- One upright of an arch that carries camera box and antenna over the front of a cargo robot.
- Datum: the centre line of the arch's bottom member, 40 mm square tube with a 45 degree end.
- At the top, 677 mm above the datum, a 40 mm square corner member leans inward at 45 degrees.
- A brace from behind meets the post about 403 mm above the datum.
- The arch's top member lies 750 mm above the datum.
- Load: a branch pushing back with 1 kN per post at the top member must leave no bend. The robot's full thrust, 2.6 kN per post, may bend it.
- A 6 mm cable has to get from the bottom member to the top, safe from branches.
- 4,000 a year.

Above the brace the arch stands free for about 347 mm, up to its top member. A branch with 1 kN there gives 347 N m. Square tube of 40 x 40 x 2 mm takes this at 98 MPa, well under S235's 235 MPa. At the robot's full thrust it would reach some 255 MPa and bend, which the brief allows; a stiffer post would add mass high up.

The tube is also the cable's conduit. It is 36 mm wide inside and has no holes of its own, so the cable passes from member to member under cover.

Both ends are mitred, so that the passage stays open round the corners: 45 degrees at the foot, and 22.5 degrees at the top, half of the corner member's lean. Both cuts leave the outer side the longer. The post is 677 mm long on its centre line, and a saw makes all of it.

The model, in CadQuery:

```python
"""Arch post, upright along z about the middle of its length, which lies 338.5 above the bottom member's centre line; +x is the arch's outer side."""

import math
import cadquery as cq

ARCH_TUBE = (40, 40, 2)
TUBE_CORNER = 1.5  # outside corner radius, in walls
ARCH_LOW = 490
ARCH_TOP = 1240
ARCH_CUT = 73


def tube_corner(wall):
    return TUBE_CORNER * wall


section = ARCH_TUBE
length = ARCH_TOP - ARCH_CUT - ARCH_LOW
start = 45
end = 22.5

w, h, wall = section
stock_length = length + 2 * w
bore = (
    cq.Workplane("XY")
    .box(w - 2 * wall, h - 2 * wall, stock_length)
    .edges("|Z")
    .fillet(tube_corner(wall) - wall)
)
stock = (
    cq.Workplane("XY")
    .box(w, h, stock_length)
    .edges("|Z")
    .fillet(tube_corner(wall))
    .cut(bore)
)

# side view between the two mitres, wider than the tube
start_rise = w * math.tan(math.radians(start))
end_rise = w * math.tan(math.radians(end))
mitred = (
    cq.Workplane("XZ")
    .polyline(
        [
            (-w, -length / 2 + start_rise),
            (w, -length / 2 - start_rise),
            (w, length / 2 + end_rise),
            (-w, length / 2 - end_rise),
        ]
    )
    .close()
    .extrude(h, both=True)
)

result = stock.intersect(mitred)
```
